A servo motor's housing, 145 mm long, grips the stator against 4.09 N·m, carries its heat away and joins both end shields. From the front end, with 90° on top, it takes a sealed 47.38 mm spigot 5.5 mm long, a steel stator of 48.08 mm from 19 to 94 mm, shrunk and bonded in, which runs near 115 °C, and at the rear a sealed 48.38 mm spigot 5 mm long; screws are M3 in front on a 54 mm circle at 60, 120, 210 and 330°, and at the rear M2.5 at the same places and M3 on a 56 mm circle at 30, 150, 240 and 300°. Four M5 cap heads, 8.5 mm across, stand at its front corners on a 63 mm circle, neighbouring motors leave a 65 mm square, and the yearly need is 10,000.

The section is the same from end to end, so a 6063 extrusion gives it without draft, and ribs for cooling cost nothing extra.

The stator seat is bored to 48 mm, 0.08 mm under the stator. At 170 °C the bore grows by 48 × 23e-6 × 150 = 0.17 mm and the stator drops in. At 115 °C aluminium outgrows steel by 48 × 11e-6 × 95 = 0.05 mm, so 0.03 mm of grip remains at nominal size, and 0.005 mm with the bore at the top of H7. The roughness of bore and laminations beds down by as much or more, so there friction can't be counted on and the bond must hold the stator: 4.09 N·m loads it with 4090 / (24 × π × 48 × 75) = 0.015 MPa of shear, which is very little for an adhesive.

The bore steps up toward the rear: 47.4, 48 and 48.4 mm. The first step is the stator's stop, with an undercut so that the stack seats square. The last lets the stator pass the rear seat freely. One chucking bores all three on one axis.

The screws lie in the outer ribs and under the flat top, where there is metal for threads. The corners are cut back to clear the M5 heads by about 0.9 mm. Across the ribs it measures 55 mm.

The model, in FreeCAD:

```python
"""Stator housing."""

import math
import FreeCAD as App
import Part
from FreeCAD import Vector

FLANGE = 55
FLANGE_T = 9
HOUSING_END_AT = 154
BODY_HALF, RIB_EDGE, TOP_EDGE_R = FLANGE / 2, 17, 1.2
RIB_CORNERS = [(BODY_HALF, 4, 0.8), (25.1, 6, 2), (24.2, 10, 2), (BODY_HALF, 11.9, 0.8), (BODY_HALF, RIB_EDGE, 1.2), (20.2, RIB_EDGE, 2.5)]  # half a side: out, along, radius
PORT_CIRCLE, COVER_CIRCLE = 54, 56  # screws lie in the outer ribs and under the flat top
FRONT_PORTS, COVER_PORTS = (60, 120, 210, 330), (30, 150, 240, 300)
PORT_THREAD = 8.5
PITCH = {2.5: 0.45, 3: 0.5}
SMALL_SEAT = 47.4
LARGE_SEAT = 48.4
MOUTH_CHAMFER = (0.4, 1.1)  # leads the O-ring in: out, along
STACK_AT = 28
STACK = 75
STATOR_D = 48
UNDERCUT = (0.3, 2.5)  # DIN 509 E, in the housing at the stack's shoulder: deep, long; without its radii
CAP_H = 6.5
BOARD_T = 1.6
REAR_POT_H = CAP_H + BOARD_T + 2


def polar(radius, angle):
    return radius * math.cos(math.radians(angle)), radius * math.sin(math.radians(angle))


def on_circle(diameter, angles, z=0):
    return [Vector(*polar(diameter / 2, angle), z) for angle in angles]


def lean(height, draft):
    return height * math.tan(math.radians(draft))


def outline(corners):
    """A face through corners (x, y, radius), each of them rounded."""
    points = [Vector(x, y, 0) for x, y, _ in corners]
    arcs = []
    for i, (_, _, r) in enumerate(corners):
        corner = points[i]
        back = (points[i - 1] - corner).normalize()
        ahead = (points[(i + 1) % len(points)] - corner).normalize()
        half = back.getAngle(ahead) / 2
        inward = (back + ahead).normalize()
        tangent = r / math.tan(half)
        middle = corner + inward * (r / math.sin(half) - r)
        arcs.append((corner + back * tangent, middle, corner + ahead * tangent))
    edges = []
    for i, (start, middle, end) in enumerate(arcs):
        edges.append(Part.Arc(start, middle, end).toShape())
        edges.append(Part.LineSegment(end, arcs[(i + 1) % len(arcs)][0]).toShape())
    return Part.Face(Part.Wire(edges))


def turned(corners):
    """A solid of revolution about z, from the (radius, z) corners of its outside."""
    parts = []
    for (r1, z1), (r2, z2) in zip(corners, corners[1:]):
        height = z2 - z1
        if abs(height) < 1e-7:
            continue
        base, direction = Vector(0, 0, z1), Vector(0, 0, height)
        if abs(r1 - r2) < 1e-7:
            parts.append(Part.makeCylinder(r1, abs(height), base, direction))
        else:
            parts.append(Part.makeCone(r1, r2, abs(height), base, direction))
    return parts[0].multiFuse(parts[1:]).removeSplitter()


def drilling(d, depth):
    """Section of a blind tapped hole that goes down from z = 0: the thread, the tap drill below it, the drill's point."""
    core, deep = (d - PITCH[d]) / 2, depth + 2 * PITCH[d]
    return [(d / 2, 0), (d / 2, -depth), (core, -depth), (core, -deep), (0, -deep - lean(core, 20))]


def tapped_hole(d, depth):
    return turned(drilling(d, depth))


def body_corners(top=BODY_HALF, edge_r=TOP_EDGE_R):
    """The body's outline: three ribs on each side and underneath, relieved corners, a flat top."""
    side = [(out, -along, r) for out, along, r in RIB_CORNERS[::-1]] + RIB_CORNERS
    relief, _, relief_r = RIB_CORNERS[-1]
    left, bottom = [(-x, -y, r) for x, y, r in side], [(y, -x, r) for x, y, r in side]
    return side + [(RIB_EDGE, relief, relief_r), (RIB_EDGE, top, edge_r), (-RIB_EDGE, top, edge_r), (-RIB_EDGE, relief, relief_r)] + left + bottom


def housing_bore():
    """The bore from the front end to the rear, as (radius, z): front seat, shoulder, stator seat, rear seat."""
    length, shoulder, step, (flare, run) = HOUSING_END_AT - FLANGE_T, STACK_AT - FLANGE_T, STACK_AT + STACK + REAR_POT_H - FLANGE_T, MOUTH_CHAMFER
    relief = STATOR_D / 2 + UNDERCUT[0]
    return [(SMALL_SEAT / 2 + flare, 0), (SMALL_SEAT / 2, run), (SMALL_SEAT / 2, shoulder), (relief, shoulder), (relief, shoulder + UNDERCUT[1] / 2), (STATOR_D / 2, shoulder + UNDERCUT[1]),
            (STATOR_D / 2, step), (LARGE_SEAT / 2, step + 1), (LARGE_SEAT / 2, length - run), (LARGE_SEAT / 2 + flare, length)]


length = HOUSING_END_AT - FLANGE_T
housing = outline(body_corners()).extrude(Vector(0, 0, length))
housing = housing.cut(turned(housing_bore()))

cover_hole = tapped_hole(3, PORT_THREAD)
front_hole = cover_hole.rotated(Vector(0, 0, 0), Vector(1, 0, 0), 180)
port_hole = tapped_hole(2.5, PORT_THREAD)
holes = [front_hole.translated(at) for at in on_circle(PORT_CIRCLE, FRONT_PORTS)]
holes += [cover_hole.translated(at) for at in on_circle(COVER_CIRCLE, COVER_PORTS, length)]
holes += [port_hole.translated(at) for at in on_circle(PORT_CIRCLE, FRONT_PORTS, length)]
for hole in holes:
    housing = housing.cut(hole)

result = housing
Part.show(result)
```
